At each end of a robot's chassis, two of these join the floor plate, the upright end panel and the deck. Measure up from the floor plate's top and inward from the end panel's inner face.

- Floor plate: 8 mm thick, two 4.5 mm holes 18 inward, 28 apart.
- End panel: two 4.5 mm holes 70 up, 28 apart. Its top lip, 2 mm thick, slopes inward; its underside rises from 89 up at the panel to 95 up at 37 inward.
- Deck: underside 95 up, starting 38 inward, one 4.5 mm hole 60 inward.

All screws are M4 and go in from outside, where nobody can hold a nut. The worst load is 100 N down on the deck, taken by one bracket. Indoors, dry. We need 240 a year.

Three faces at fixed places and no access for nuts suggest one folded strip with its own threads. I cut it by laser from 4 mm 5052 sheet, which folds well and gives an M4 screw more than five turns. The strip is 44 mm wide, enough for two screws 28 apart.

It runs along the floor plate, up the end panel and in under the deck. Between panel and deck it takes a slope of about 18 degrees, because a square corner would hit the panel's lip. Inside bend radii are 4 mm, equal to the thickness. The five threads are drilled and tapped in a jig after folding, so bending errors don't move them.

With 100 N at the deck screw, the upright sees 100 x 58 = 5,800 N mm. Beside its two threads 36 mm of width is left, a section modulus of 96 mm³, so the stress is about 60 MPa. That is well within this sheet's strength.

The model, in OpenSCAD:

```openscad
/*
End bracket. Holds an end panel and the deck

x runs outward from the chassis's middle and z up from the ground: the floor plate's top lies at z = 136, the end panel's inner face at x = 355.
*/

$fn = 96;

eps = 0.01;

HALF_LENGTH = 357;
SHEET = 2;
DECK_Z = 231;  // underside
BASE_Z = 128;
BASE_T = 8;
BASE_TOP = BASE_Z + BASE_T;
FRAME_X = HALF_LENGTH - SHEET;
END_BRACKET_W = 44;
END_BRACKET_T = 4;
END_FOOT_X = 337;
END_SCREW_Y = 14;
END_SCREW_Z = 206;
DECK_SCREW_X = 295;

FOOT_END_X = END_FOOT_X - 15;
DECK_END_X = DECK_SCREW_X - 12;
BACK_X = DECK_END_X - 20;  // closes the outline, clear of both flanges
BEND_R = END_BRACKET_T;  // inside the bends

// Outline inset to the centres of the bends
module core() {
    offset(delta = -(BEND_R + END_BRACKET_T))
        polygon([
            [BACK_X, BASE_TOP],
            [FRAME_X, BASE_TOP],
            [FRAME_X, END_SCREW_Z + 11],
            [DECK_SCREW_X + 18, DECK_Z],
            [BACK_X, DECK_Z]
        ]);
}

// Section of the bent sheet, x and z
module section() {
    difference() {
        offset(r = BEND_R + END_BRACKET_T) core();
        offset(r = BEND_R) core();

        // ends of the foot and of the deck flange
        translate([BACK_X - 1, BASE_TOP - 1])
            square([FOOT_END_X - BACK_X + 1, END_SCREW_Z - BASE_TOP]);
        translate([BACK_X - 1, BASE_TOP - 1])
            square([DECK_END_X - BACK_X + 1, DECK_Z - BASE_TOP + 2]);
    }
}

// Hole down from the origin
module drilled(diameter, depth) {
    translate([0, 0, -depth - eps])
        cylinder(d = diameter, h = depth + 2 * eps);
}

difference() {
    rotate([90, 0, 0])
        linear_extrude(END_BRACKET_W, center = true)
            section();

    for (y = [-END_SCREW_Y, END_SCREW_Y]) {
        translate([END_FOOT_X, y, BASE_TOP])
            rotate([180, 0, 0])
                drilled(4, END_BRACKET_T);
        translate([FRAME_X, y, END_SCREW_Z])
            rotate([0, 90, 0])
                drilled(4, END_BRACKET_T);
    }
    translate([DECK_SCREW_X, 0, DECK_Z])
        drilled(4, END_BRACKET_T);
}
```
